The lower end of a submerged multistage pump is to be closed by one part, which also clamps the stack of stages. The datum is the pump's axis at the floor of the lowest stage.

- That floor is this part's upper face. An impeller turns 0.5 mm above it, so it must be flat.
- Water enters through an eye of 40 mm. A 21 mm washer and a nut on the shaft's end stand in it. A stainless steel strainer, 64 mm square, is welded on round it from below.
- The lowest stage casing is 110 mm across outside. Its 104 mm bore reaches 2 mm below the datum and must be centred.
- Four M6 bolts on a 119 mm circle come from below and pull the stack together.
- Against a shut outlet, allow for 0.45 MPa.
- The medium is deionised water.
- 400 a year.

Clamping sets the thickness. At 0.45 MPa the 104 mm bore pushes the stack apart with 3.8 kN, or 0.96 kN a bolt. To keep the stack shut they are tightened well beyond that: 5 N m gives about 5000 / (0.2 × 6) = 4200 N each, and the flange bears all of it. The bolts pull 6 mm outside the middle of the casing's rim. With 40 mm of plate working for each, a 6 mm flange sees 4200 × 6 / (40 × 6² / 6) = 105 MPa, about half the yield strength of stainless steel 304.

The plate is 132 mm across, which leaves metal outside the bolts' 6.6 mm holes. On top, a spigot of 103.9 mm rises 2 mm into the casing's bore. It centres the plate with 0.1 mm of play, and its chamfered edge leads it in. Flange and spigot make 8 mm together.

A blank of stainless steel 304 is laser-cut with its bolt holes and then turned, so that spigot, shoulder and the face under the impeller run true to each other. The 40 mm eye leaves a wide ring free round the washer, and the underside is flat for the strainer.

CAD program (build123d, mm):

```python
"""Inlet plate."""

from build123d import *

X, Y, Z = Vector(1, 0, 0), Vector(0, 1, 0), Vector(0, 0, 1)
CUT = Mode.SUBTRACT
CLEAR_M6 = 6.6
PLAY = 0.1
PUMP = (45, 720)
STAGES = 4
STAGE_H = 20
STAGE_BORE = 104
STAGE_Z = 302
REGISTER = 2
EYE_D = 40
HEAD_D = 132
TIE_PCD = 119
INLET_T = 8
HEAD_Z = STAGE_Z + STAGES * STAGE_H


def at(point, axis=Z, across=None):
    """A place whose z lies along axis."""
    return Location(Plane(point, x_dir=across or (Y if abs(axis.X) > 0.9 else X), z_dir=axis))


def circle(place, d, count, start=0):
    return [place * Rot(0, 0, start + 360 * k / count) * Pos(d / 2, 0, 0) for k in range(count)]


STAGES_AT = [Pos(*PUMP, HEAD_Z - STAGE_H * (k + 1)) for k in range(STAGES)]
TIE_BOLTS = circle(at((*PUMP, STAGE_Z - INLET_T), -Z), TIE_PCD, 4, 45)


def rod(d, zs, *places, mode=Mode.ADD):
    with Locations(*(place * Pos(0, 0, sum(zs) / 2) for place in places or [Pos()])):
        Cylinder(d / 2, max(zs) - min(zs), mode=mode)


def bore(d, zs, *places):
    rod(d, zs, *places, mode=CUT)


def contour(*profile):
    """A face through these points; a third number rounds that corner or, if negative, chamfers it."""
    with BuildSketch(mode=Mode.PRIVATE) as face:
        Polygon(*(point[:2] for point in profile), align=None)
        for u, v, size in (point for point in profile if len(point) == 3):
            (fillet if size > 0 else chamfer)(face.vertices().sort_by_distance((u, v, 0))[0], abs(size))
    return face.sketch


def turned(*profile, mode=Mode.ADD):
    """Revolves a contour of (radius, height) points about z."""
    revolve(Plane.XZ * contour(*profile), Axis.Z, mode=mode)


def seen_from(place, others):
    return [place.inverse() * other for other in others]


def holes(d, screws, place, deep=12):
    """Holes for these screws in the piece that lies at place."""
    bore(d, (-deep, 0.5), *seen_from(place, screws))


r, spigot = HEAD_D / 2, (STAGE_BORE - PLAY) / 2
with BuildPart() as plate:
    turned((EYE_D / 2, -INLET_T), (r, -INLET_T), (r, -REGISTER), (spigot, -REGISTER), (spigot, 0, -0.4), (EYE_D / 2, 0))
    holes(CLEAR_M6, TIE_BOLTS, STAGES_AT[-1])

result = plate.part
```
